Wheel axle of a six-wheeled robot; one design is to serve all six places, 24 a year.

- Datum: the inboard face of the inner bearing.
- Two bearings, bore 12, width 6, inner ring 15.8 mm outside: at 0 to 6 and 66 to 72 mm. Each sits against a lip on its side away from the other.
- Up to two belt pulleys, bore 12, at 10.5 to 37.5 and 37.5 to 64.5 mm. They slide on from the inboard end. Two of the six places have a hollow-shaft encoder instead of the inner pulley.
- Wheel hub, bore 12, at 72 to 111 mm. An M5 screw clamps the wheel from outside.
- Pulleys and hub have keyways for 4 x 4 x 16 keys.
- Torque: 7.6 N m, all of which one wheel may take.
- Wheel load: 221 N at 99 mm, with 199 N sideways at the tyre, 50 mm from the axis.

The hardest-worked section is the inboard end of the wheel's keyway, 22 mm from the wheel's middle. There the moment is 221 × 22 + 199 × 50 = 14,800 N mm. A 12 mm shaft with a keyway 2.5 mm deep has about 132 mm³, so the bending stress is 112 N/mm², or about 120 with the torque. C45 steel carries that with a wide margin for the notch.

The axle is turned, its keyways are milled, and it is ground between centres. Only the two bearing seats have the full 12 mm. The rest is 11.97 mm, so that pulleys and hub slide on.

A collar 15 mm across bears on the outer bearing's inner ring, and a circlip beside the inner bearing stops the axle the other way. The collar stays clear of the outer ring.

Three keyways lie in one line, so all are milled in one clamping. At an encoder's place one stays empty, which costs less than a second kind of axle. The axle ends 0.5 mm short of the hub, so that the M5 screw clamps the wheel and not the axle's end.

CAD program (CadQuery, mm):

```python
"""Axle."""

import cadquery as cq

AXLE_D, AXLE_END, SLIP, LEAD_IN = 12, 179.5, 0.03, 0.5
COLLAR_D, COLLAR_W = 15, 1.5
BEARING_W = 6
GROOVE_D, GROOVE_W = 11.5, 1.1  # DIN 471 12 x 1
KEY_W = 4
KEY_L = 16
KEYWAY_DEPTH = 2.5
WHEEL_KEY_OUT = 154
WALL_T = 8
OUTER_OUT, INNER_OUT = 143, 67  # far faces of the two walls that hold the bearings; these two, AXLE_END and WHEEL_KEY_OUT are measured from the robot's centre plane, where the brief's datum lies at 69
ROOM_IN, ROOM_OUT = INNER_OUT + WALL_T, OUTER_OUT - WALL_T
PULLEY_FACE = 19
PULLEY_FLANGE = 1
PULLEY_HUB_L = 6
PULLEY_L = PULLEY_FACE + 2 * PULLEY_FLANGE + PULLEY_HUB_L
INNER_ROW, OUTER_ROW = (ROOM_OUT - COLLAR_W - n * PULLEY_L for n in (2, 1))
THREAD_PITCH = {2.5: 0.45, 3: 0.5, 4: 0.7, 5: 0.8, 6: 1}


def tap_drill_depth(size, depth):
    return depth + 3 * THREAD_PITCH[size]


AXLE_START = ROOM_IN - BEARING_W
AXLE_L, AXLE_TAP = AXLE_END - AXLE_START, 13
AXLE_THREAD = 5
AXLE_GROOVE = BEARING_W + 0.2
AXLE_COLLAR = ROOM_OUT - COLLAR_W - AXLE_START
AXLE_SEAT_END = AXLE_COLLAR + COLLAR_W + BEARING_W
KEYS_OUT = [row + PULLEY_L / 2 for row in (INNER_ROW, OUTER_ROW)] + [WHEEL_KEY_OUT]


r, slip = AXLE_D / 2, (AXLE_D - SLIP) / 2
profile = [
    (0, 0), (r - LEAD_IN, 0), (r, LEAD_IN), (r, AXLE_GROOVE), (GROOVE_D / 2, AXLE_GROOVE), (GROOVE_D / 2, AXLE_GROOVE + GROOVE_W),
    (slip, AXLE_GROOVE + GROOVE_W), (slip, AXLE_COLLAR), (COLLAR_D / 2, AXLE_COLLAR), (COLLAR_D / 2, AXLE_COLLAR + COLLAR_W),
    (r, AXLE_COLLAR + COLLAR_W), (r, AXLE_SEAT_END), (slip, AXLE_SEAT_END), (slip, AXLE_L - LEAD_IN), (slip - LEAD_IN, AXLE_L), (0, AXLE_L),
]
axle = cq.Workplane("XZ").polyline(profile).close().revolve(360, (0, 0), (0, 1))

keyways = (
    cq.Workplane("YZ", origin=(r - KEYWAY_DEPTH, 0, 0))
    .pushPoints([(0, out - AXLE_START) for out in KEYS_OUT])
    .slot2D(KEY_L, KEY_W, 90)
    .extrude(KEYWAY_DEPTH)
)
axle = axle.cut(keyways)

# tapped hole in the end, with its deeper tap drill
axle = (
    axle.faces(">Z")
    .workplane(origin=(0, 0, AXLE_L))
    .cboreHole(AXLE_THREAD - THREAD_PITCH[AXLE_THREAD], AXLE_THREAD, AXLE_TAP, tap_drill_depth(AXLE_THREAD, AXLE_TAP))
)

result = axle
```
